All plugs of a robot arm enter through one panel that closes the rear of its cast base against coolant. Positions are from the panel's centre, across then up, in mm. The base offers a recess of 498 × 128 round a 450 × 98 opening, with M5 threads at (±235, ±45) and (±80, ±56) under a 2 mm gasket. The panel carries a power socket at (10, −27), body 112 × 35, screws on 130 × 32; a signal socket at (−15, 27), body 48 × 35, screws on 70 × 32; and a battery box at (132, 0), body 76 square with corners rounded to 16, screws on 83 square. All these screws are M4. An M12 socket sits at (68, 27), an M5 earth stud at (40, 6), and a circuit board on four standoffs, 110 × 60 apart, round (−118, 0). Hands push and pull the plugs. 3,000 a year.

This is a flat plate full of openings, so it is laser cut from S235 sheet in one pass and needs no tool of its own.

- At 488 × 124 mm it covers the opening by 19 mm at each end and 13 mm above and below, which gives the gasket its land. It stays 5 and 2 mm inside the recess.
- The sheet is 5 mm thick. The twelve M4 screws of sockets and battery box then get seven turns of thread in the plate itself, and nobody has to hold nuts behind it.
- The socket and battery openings are 1 mm larger than the bodies, so the screws set the position.
- The two socket openings leave an 18 mm web between them, which keeps the plate stiff where the plugs are pushed in.
- The standoffs and the earth stud are pressed into reamed holes.
- Paint protects it from coolant. The threads, the reamed holes and a 12 mm circle round the earth stud on the inner face are masked and stay bare, because paint under the earth lead's lug would insulate it from the plate.

CAD program (FreeCAD, mm):

```python
"""Connector panel. Closes the base's rear"""

import FreeCAD as App
import Part
from FreeCAD import Vector

CLEARANCE = {3: 3.4, 4: 4.5, 5: 5.5, 6: 6.6, 8: 9, 10: 11, 12: 13.5, 16: 17.5}
CORNERS = ((-1, -1), (-1, 1), (1, 1), (1, -1))
PANEL = dict(w=488, h=124, t=5)
PANEL_SCREWS = [(y, z) for y in (-235, 235) for z in (-45, 45)] + [(y, z) for y in (-80, 80) for z in (-56, 56)]
SOCKET = dict(cut=35, holes=32)  # heavy-duty series B
POWER_SOCKET = dict(place=(10, -27), cut=112, holes=130)  # size 24B
SIGNAL_SOCKET = dict(place=(-15, 27), cut=48, holes=70)  # size 6B, so that neither plug fits the other's socket
BATTERY = dict(place=(132, 0), size=76, holes=(83, 83))
BOARD = dict(place=(-118, 0), holes=(110, 60))
USER_SOCKET, EARTH_STUD = (68, 27), (40, 6)


def grid_of(dx, dy, centre=(0, 0)):
    return [(centre[0] + i * dx / 2, centre[1] + j * dy / 2) for i, j in CORNERS]


def rounded_plate(w, h, r, centre=(0, 0)):
    plate = Part.makeBox(w, h, PANEL["t"], Vector(centre[0] - w / 2, centre[1] - h / 2, 0))
    return plate.makeFillet(r, [e for e in plate.Edges if e.BoundBox.ZLength > PANEL["t"] / 2])


def socket_holes():
    return [hole for socket in (POWER_SOCKET, SIGNAL_SOCKET) for hole in grid_of(socket["holes"], SOCKET["holes"], socket["place"])]


def battery_holes():
    return grid_of(*BATTERY["holes"], BATTERY["place"])


panel = rounded_plate(PANEL["w"], PANEL["h"], 9)
cuts = []
for socket in (POWER_SOCKET, SIGNAL_SOCKET):
    cuts.append(rounded_plate(socket["cut"] + 1, SOCKET["cut"] + 1, 1, socket["place"]))
cuts.append(rounded_plate(BATTERY["size"] + 1, BATTERY["size"] + 1, 16, BATTERY["place"]))
for d, places in ((CLEARANCE[5], PANEL_SCREWS), (4, socket_holes() + battery_holes()), (4.2, grid_of(*BOARD["holes"], BOARD["place"])), (12, [USER_SOCKET]), (5, [EARTH_STUD])):
    for x, y in places:
        cuts.append(Part.makeCylinder(d / 2, PANEL["t"], Vector(x, y, 0)))

result = panel.cut(cuts)
Part.show(result)
```
